A rubber gas hose, 12 mm outside and 6 mm inside, has to stay on its brass tail for good under 7 bar and the tugs of site work. The tail's 9 mm neck ends in a shoulder, taken as zero. From there a 6 mm groove runs to 1.6 mm, a 6.8 mm collar to 2.4 mm, and ridges 6.6 mm high across the diameter from 3 to 14.6 mm, where the tail ends. The part wanted holds the hose on these ridges and ties it to the tail. It lies outside the hose, so no gas touches it. Six per machine make 6,000 a year.

Squeezing the hose is not enough, since a hard tug could still draw hose and ferrule off together. The ferrule therefore also locks into the tail. It is a cup 19 mm long, with an end wall 1.5 mm thick that closes to 6 mm in the 1.6 mm groove.

Over the ridges, from 5 to 14 mm, the inside is drawn in to 11.1 mm. The rubber there is 2.25 mm thick instead of 3, a quarter less. Both ends of the hose's length stay at 12.5 mm, so no edge cuts into the rubber.

The end wall must pass the 6.8 mm collar before it is closed, so the metal has to flow without cracking. C260 is a ductile brass, and its higher copper does no harm outside the hose. The cup is turned with a 0.8 mm wall, thin enough to crimp in one stroke.

The part in FreeCAD (millimetres):

```python
"""Ferrule."""

import math
import FreeCAD as App
import Part
from FreeCAD import Vector

SMALL = dict(thread=12, pitch=1, length=9, seat=9, bore=4, nose=10.8, neck=9, af=14, nut=12, barb=6, hose=12, ferrule=19)  # M12 x 1
FERRULE_WALL = 0.8
FERRULE_PLAY, CRIMP, CRIMP_END = 0.5, 0.9, 4  # the bore over the hose as turned, under it as crimped, and the plain ends


def half_section(*corners):
    """Half of a turned piece about Z, from corners (diameter, z); a third number chamfers that corner."""
    points = [Vector(c[0] / 2, 0, c[1]) for c in corners]
    outline = []
    for i, c in enumerate(corners):
        p = points[i]
        if len(c) > 2:
            for q in (points[i - 1], points[(i + 1) % len(points)]):
                outline.append(p + (q - p).normalize() * c[2])
        else:
            outline.append(p)
    return Part.Face(Part.makePolygon(outline + [outline[0]]))


size = SMALL
crimped = True

bore, length = size["hose"] + FERRULE_PLAY, size["ferrule"]
hole, edge = (size["barb"], 1.1) if crimped else (size["barb"] + 0.9, 0.7)
outside, waist = bore + 2 * FERRULE_WALL, size["hose"] - CRIMP
band = lambda d, drawn_in: [(d, CRIMP_END), (drawn_in, CRIMP_END + 1), (drawn_in, length - CRIMP_END - 1), (d, length - CRIMP_END)] if crimped else []
cup = half_section((hole, 0), (outside, 0, edge), *band(outside, math.sqrt(waist**2 + outside**2 - bore**2)), (outside, length),
                   (bore, length), *band(bore, waist)[::-1], (bore, 1.5), (hole, 1.5)).revolve(Vector(0, 0, 0), Vector(0, 0, 1), 360)

result = cup
Part.show(result)
```
